Instrument poles on an unmanned catamaran stand on plates above the deck. This piece joins a pole to its plate.

Heights count from the plate's upper face.

- Pole: 40 mm aluminium tube, bonded in with 0.5 mm of play on the diameter and secured by an M6 cross bolt.
- Plate: aluminium, 8 mm thick, with a 50.2 mm hole.
- Below the plate there is room down into the hull, through a hole in the deck that narrows to 51 mm. The hull must stay dry even when spray runs down inside the pole.
- Foam fills the pole's foot up to 6 mm; water above it must drain aft.
- Up to three 6 mm cables leave aft above the plate, through a 16 mm grommet.
- Moment at the plate: 150 N m from wind and rolling.
- Salt water. 24 a year.

A socket that stood only 65 mm above the plate would hold the pole by a couple of about 150 / 0.043 = 3.5 kN. I let it reach down through the deck as well: 200 mm of depth brings that to 1.1 kN, which the bond carries easily.

It is turned from 6061 bar, with a 40.5 mm bore and a closed floor 6 mm thick, so whatever enters the pole stays out of the hull. Outside it is 50 mm. A collar, 56 mm across and 3 high, rests on the plate and sets the height for welding. From 2 mm below the plate the socket is turned down to 46 mm, which saves mass where the moment runs out.

Three openings lie above the plate: a 6 mm drain at 9 mm, just over the foam, the bolt's hole at 17 and the 16 mm cable hole at 35. At the cable hole the socket alone sees about 30 MPa.

CAD program (build123d, mm):

```python
"""Pole socket. z = 0 is the top of its floor; the plate's upper face lies at z = 135, and aft is +Y."""

import math
from collections import namedtuple
from functools import cache
from build123d import *

AHEAD = (0, -1, 0)
RIGHT = (1, 0, 0)
PITCH = {3: 0.5, 4: 0.7, 5: 0.8, 6: 1, 8: 1.25, 10: 1.5, 12: 1.5, 16: 1.5}  # M12 and M16 are gland threads
CLEAR = {3: 3.4, 4: 4.5, 5: 5.5, 6: 6.6, 8: 9, 10: 11, 16: 16.5}
TUBE_PLAY = 0.5  # on the diameter, where drawn tube is bonded in a socket or over a spigot: the tube strays by 0.2, and the adhesive fills the rest
Drill = namedtuple("Drill", "at along d depth thread reamed")  # thread: the tapped depth, with d its major diameter


def holes(points, along, d, depth, thread=0, reamed=False):
    return [Drill(tuple(p), tuple(along), d, depth, thread, reamed) for p in points]


POLE_PLATE_T = 8
POLE_D = 40
SOCKET_D = 50
SOCKET_DEPTH = 200
SOCKET_H = 65
CABLE_HOLE = 16
POLE_BOLT_Z, POLE_EXIT_Z = SOCKET_DEPTH - 48, SOCKET_DEPTH - 30  # the pole is bonded in its socket, which carries the moment past these holes; it comes off with its plate
POLE_BUNG_L, POLE_DRAIN_D = SOCKET_DEPTH - SOCKET_H + 6, 6  # closed-cell foam fills the pole's foot to just above the plate, where a drain leads aft through pole and socket
POLE_DRAIN_Z = POLE_BUNG_L + POLE_DRAIN_D / 2
SOCKET_TAIL_D, SOCKET_TAIL_L = 46, SOCKET_DEPTH - SOCKET_H - POLE_PLATE_T - 2  # under the plate the socket is turned down
SOCKET = [(0, -6), (SOCKET_TAIL_D / 2, -6, 1), (SOCKET_TAIL_D / 2, SOCKET_TAIL_L), (SOCKET_D / 2, SOCKET_TAIL_L, 1),
          (SOCKET_D / 2, SOCKET_DEPTH - SOCKET_H), (28, SOCKET_DEPTH - SOCKET_H), (28, SOCKET_DEPTH - SOCKET_H + 3, 0.5), (SOCKET_D / 2, SOCKET_DEPTH - SOCKET_H + 3),
          (SOCKET_D / 2, SOCKET_DEPTH, 0.8), ((POLE_D + TUBE_PLAY) / 2, SOCKET_DEPTH, 0.8), ((POLE_D + TUBE_PLAY) / 2, 0), (0, 0)]
SOCKET_HOLES = (holes([(-SOCKET_D / 2, 0, POLE_BOLT_Z)], RIGHT, CLEAR[6], SOCKET_D + 2) + holes([(0, SOCKET_D / 2, POLE_EXIT_Z)], AHEAD, CABLE_HOLE, 9)
                + holes([(0, SOCKET_D / 2, POLE_DRAIN_Z)], AHEAD, POLE_DRAIN_D, 9))


def broken(profile):
    """The points of a turned profile, with its chamfers."""
    points = []
    for k, corner in enumerate(profile):
        here = Vector(corner[:2])
        if len(corner) == 2:
            points.append(tuple(corner))
            continue
        for other in (profile[k - 1], profile[(k + 1) % len(profile)]):
            points.append(tuple(here + (Vector(other[:2]) - here).normalized() * corner[2])[:2])
    return points


def half_section(profile):
    """The sketch that is revolved about Z."""
    return Plane.XZ * Face(Wire.make_polygon(broken(profile)))


def drill(features, clean=True):
    """Cuts drilled, reamed and tapped holes from the part that is being built."""
    cutters = []
    for h in features:
        core = (h.d - PITCH[h.d] if h.thread else h.d) / 2
        point = 0 if h.d > 25 else core / math.tan(math.radians(59))
        steps = [(h.d / 2, 0), (h.d / 2, h.thread), (core, h.thread)] if h.thread else [(core, 0)]
        cutters.append(Plane(h.at, z_dir=h.along) * Solid.revolve(half_section([(0, 0), *steps, (core, h.depth), (0, h.depth + point)]), 360, Axis.Z))
    if cutters:
        add(cutters, mode=Mode.SUBTRACT, clean=clean)


def turned(profile, features=()):
    with BuildPart() as p:
        revolve(half_section(profile), Axis.Z)
        drill(features)
    return p.part


@cache
def make_pole_socket():
    return turned(SOCKET, SOCKET_HOLES)


result = make_pole_socket()
```
